The front end of a dental handpiece needs one piece that sends out water, air and light round the bur. Sizes in mm, z 0 at the housing's front face, x toward the light guide.

- Tubes: two, 0.8 outside, at x -4.3, y ±1.15, ending at z 2. Each has a rubber ring, 0.8 bore, 0.7 cord, backed by the housing. 2.5 bar.
- Light guide: 1.5 round at its end, reaching x 3.3 at z 7 and leaning inward 0.2 per mm.
- Two 1 mm dowels stand 2 mm out of the housing at y ±4.5.
- A nut 4.8 across spins on the axis up to z 3. The 2.35 bur passes through and ends at z 16.6.
- The nose has a 12.1 bore to a flat step at z 1.5, then tapers from 11.2 to 9.0 at z 7.
- A spring, 6.8 outside, presses on the rear face with 4 N.

Spray must meet, then reach the bur. 10,000 a year; steam at 134 °C.

Small wet holes and steam ask for stainless 303, turned, drilled in a jig and passivated.

The outside is a 7 mm long cone, 11.7 to 8.9 mm, with a 12 mm rim 1.5 mm thick. The nose's step clamps the rim. The cones stay 0.1 mm apart on the diameter, so they cannot take the clamping first.

Each tube enters a 1 mm hole through a 1.8 mm counterbore, 1.1 mm deep. The 0.7 mm cord is squeezed into 0.5 mm. A chamfered mouth of 2.05 mm leads the ring in; wider mouths would soon meet, as the tubes are only 2.3 mm apart.

From there two 0.6 mm jets slant inward. They meet 4.1 mm ahead of the face and strike the bur about 7.5 mm out, before its end at 9.6 mm.

The light hole is 1.55 mm, which leaves a gap for glue, and leans with the guide toward the bur. A 5.3 mm pocket, 3.4 mm deep, clears the spinning nut, and a 3 mm hole clears the bur.

The model, in FreeCAD:

```python
"""Outlet insert."""

import math

import FreeCAD as App
import Part
from FreeCAD import Vector

EDGE, LEAD_IN = 0.1, 0.2  # chamfers
BOND = 0.05
SLEEVE_L = 46
COLLAR_L = 17.7
NOSE_L = 23
SEAM = 0.15
COLLAR_AT = SLEEVE_L + SEAM
NOSE_AT = COLLAR_AT + COLLAR_L + SEAM
TIP_AT = NOSE_AT + NOSE_L
HOUSING_AT = 33.5
HOUSING_L = 46.5
INSERT_AT = HOUSING_AT + HOUSING_L
INSERT_L = TIP_AT - INSERT_AT
INSERT_DS = (11.7, 8.9)
RIM_D = 12
RIM_L = 1.5
TAPER = (INSERT_DS[0] - INSERT_DS[1]) / 2 / INSERT_L
NUT_ROOM_D, NUT_ROOM_L, BUR_HOLE = 5.3, 3.4, 3
WINDOW_D, WINDOW_R = 1.5, 3.3
GLAND_D = 1.8
GLAND_L = 1.1
GLAND_MOUTH = 2.05
TUBE_SOCKET_D = 1
TUBE_SOCKET_L = 3.3
JET_D, JET_Z, JET_R = 0.6, 2.9, 3.2
DOWELS, DOWEL_R, DOWEL_ANGLE, DOWEL_DEPTH = 2, 4.5, 90, 2.2
DOWEL_D = 1
TUBE_Y = 1.15
END_R = 4.3

SPRAY = [(-END_R, -TUBE_Y), (-END_R, TUBE_Y)]
JETS = [(Vector(x, y, JET_Z), Vector(-JET_R, y / 2, INSERT_L)) for x, y in SPRAY]
WINDOW = Vector(WINDOW_R, 0, INSERT_L)
WINDOW_AXIS = Vector(-TAPER, 0, 1).normalize()

# tapered body with its rim, nut room and bur hole
body = Part.makeCone(INSERT_DS[0] / 2, INSERT_DS[1] / 2, INSERT_L)
rim = Part.makeCylinder(RIM_D / 2, RIM_L - EDGE)
rim_edge = Part.makeCone(RIM_D / 2, RIM_D / 2 - EDGE, EDGE, Vector(0, 0, RIM_L - EDGE))
body = body.fuse(rim.fuse(rim_edge)).removeSplitter()
body = body.cut(Part.makeCylinder(NUT_ROOM_D / 2, NUT_ROOM_L))
body = body.cut(Part.makeCylinder(BUR_HOLE / 2, INSERT_L))

# glands, tube sockets and dowel holes, from the underside
for x, y in SPRAY:
    at = Vector(x, y, 0)
    body = body.cut(Part.makeCone(GLAND_MOUTH / 2, GLAND_D / 2, LEAD_IN, at))
    body = body.cut(Part.makeCylinder(GLAND_D / 2, GLAND_L, at))
    body = body.cut(Part.makeCylinder(TUBE_SOCKET_D / 2, TUBE_SOCKET_L, at))

for i in range(DOWELS):
    angle = math.radians(DOWEL_ANGLE + i * 360 / DOWELS)
    at = Vector(DOWEL_R * math.cos(angle), DOWEL_R * math.sin(angle), 0)
    body = body.cut(Part.makeCylinder(DOWEL_D / 2, DOWEL_DEPTH, at))

for root, mouth in JETS:
    body = body.cut(Part.makeCylinder(JET_D / 2, INSERT_L, root, mouth - root))

window = Part.makeCylinder(
    (WINDOW_D + BOND) / 2,
    4 * INSERT_L,
    WINDOW - WINDOW_AXIS * (2 * INSERT_L),
    WINDOW_AXIS,
)
result = body.cut(window).removeSplitter()
Part.show(result)
```
